A drone's electronics are reached through a round opening in the top of its shell, and this part closes that opening against rain; 100 are needed a year. The shell's outer surface there is a sphere of 320 mm radius, and a recess about 149 mm in radius surrounds the opening of 127 mm radius. In the recess six M3 nuts, evenly spaced and 25.7 degrees from the apex as seen from the sphere's centre, have heads whose tops lie 1 mm below the outer surface. The recess's floor lies 1.8 mm below that surface and carries, inside the ring of nuts, a foam sealing tape 4 mm wide and 1.2 mm thick. A compass stands close under the apex, so this part may not be magnetic, and the closed top should be flush.

The part carries only air and rain, so a formed skin of ASA is enough. ASA stands sunlight, is not magnetic and needs one simple forming tool at 100 a year.

I continue the shell's 320 mm sphere and make the wall 1 mm. Resting on the nut heads, the dome then comes out flush. It stays 0.8 mm above the recess's floor, and the 1.2 mm tape, pressed into that gap inside the screw holes, keeps the rain out. It is trimmed at 148 mm radius, which leaves about 1 mm to the edge of the recess. The shallow cap, 36 mm high, releases from the tool without added draft, and its curvature stiffens the thin sheet.

Six 3.4 mm holes are drilled square to the surface. They lie 139 mm from the axis, so about 9 mm of material remains outside them.

The part in OpenSCAD (millimetres):

```openscad
// Dome. Its apex is at z = 656, and the sphere's centre at z = 336.

$fn = 96;

GAP_ANGLES = [0, 60, 120, 180, 240, 300];  // of the six nuts, round the axis
CLEAR_3 = 3.4;
PARTING_Z = 566;
TOP_Z = 656;
CROWN_R = 320;
DOME_WALL = 1;
DOME_R = 148;
DOME_SCREW_ANGLE = 25.7;  // from the apex

// The dome's six screws, square to the crown.
module crown_places() {
    for (a = GAP_ANGLES)
        translate([0, 0, TOP_Z - CROWN_R])
            rotate([0, DOME_SCREW_ANGLE, a])
                translate([0, 0, CROWN_R])
                    children();
}

module dome_profile() {
    intersection() {
        translate([0, TOP_Z - CROWN_R])
            difference() {
                circle(CROWN_R, $fn = 360);
                circle(CROWN_R - DOME_WALL, $fn = 360);
            }
        translate([0, PARTING_Z])
            square([DOME_R, TOP_Z]);
    }
}

module dome() {
    difference() {
        rotate_extrude($fn = 240)
            dome_profile();
        crown_places()
            cylinder(d = CLEAR_3, h = 10, center = true);
    }
}

dome();
```
